At the rear of a competition robot, two level bars meet each upright post, and a motor hangs from the lower bar. This part joins both bars to the post. One goes on the front face and one on the rear face of each joint.

Datum: the post's centreline, midway between the bars.
- Post: 25.4 mm square tube, 1.6 mm wall.
- Bars: the same tube, centred 37.5 mm above and below the datum. Their ends stop 13 mm from the post's centreline.
- Load: the motor can twist the lower bar about its own length with 22 N·m, half of it at each post.
- Room on the rear face: 65 mm inboard of the post's centreline, 53 mm above and below the datum, and 8 mm deep.
- The same part should fit left and right, front and rear.
- Four a year, fitted with hand tools.

The twist is what needs a pair. At each post 11 N·m acts across two plates whose mid-planes are 27.9 mm apart, so one plate is pushed up and the other down with 11 / 0.0279 = 394 N, in their own planes. A single plate would have to resist it by bending out of its plane.

I cut it flat from 2.5 mm 5052 sheet by laser: four pieces justify no tooling. The shape is a C, with a spine over the post and a 25.4 mm leg over each bar. With the force about 16 mm from the leg's root, the stress is 394 x 16 / (2.5 x 25.4² / 6) = 23 MPa, which is low for this alloy.

Three 4.1 mm rivet holes lie on the post and two on each bar, at 27 and 49 mm. The first is 14 mm from the bar's end, so the rivet doesn't tear out. The outline is symmetric about the datum, so turning the plate over suits every position. Sloped inner corners stiffen the legs' roots.

The model, in OpenSCAD:

```openscad
// Crossbar gusset.

$fn = 96;
eps = 0.01;

INCH = 25.4;

SHEET = 2.5;
TUBE = INCH;
RIVET_HOLE = 4.1;
CROSSBARS_APART = 75;
CROSSBAR_RIVETS = concat(
    [[0, 0]],
    [for (x = [0, 27, 49], way = [-1, 1]) [x, way * CROSSBARS_APART / 2]]
);

module holes_through(d, points) {
    for (p = points)
        translate([p[0], p[1], -eps])
            cylinder(d = d, h = SHEET + 2 * eps);
}

// Rounds the inner corners, then the outer ones.
module outline(points, radius) {
    offset(r = radius) offset(delta = -radius)
        offset(r = -radius) offset(delta = radius)
            polygon(points);
}

module plate(points, rivets, radius = 3) {
    difference() {
        linear_extrude(SHEET) outline(points, radius);
        holes_through(RIVET_HOLE, rivets);
    }
}

edge = TUBE / 2;
inside = (CROSSBARS_APART - TUBE) / 2;
half = [
    [-edge, inside + TUBE],
    [60, inside + TUBE],
    [60, inside],
    [22, inside],
    [edge, inside - 9]
];
other_half = [for (i = [len(half) - 1 : -1 : 0]) [half[i][0], -half[i][1]]];

plate(concat(half, other_half), CROSSBAR_RIVETS);
```
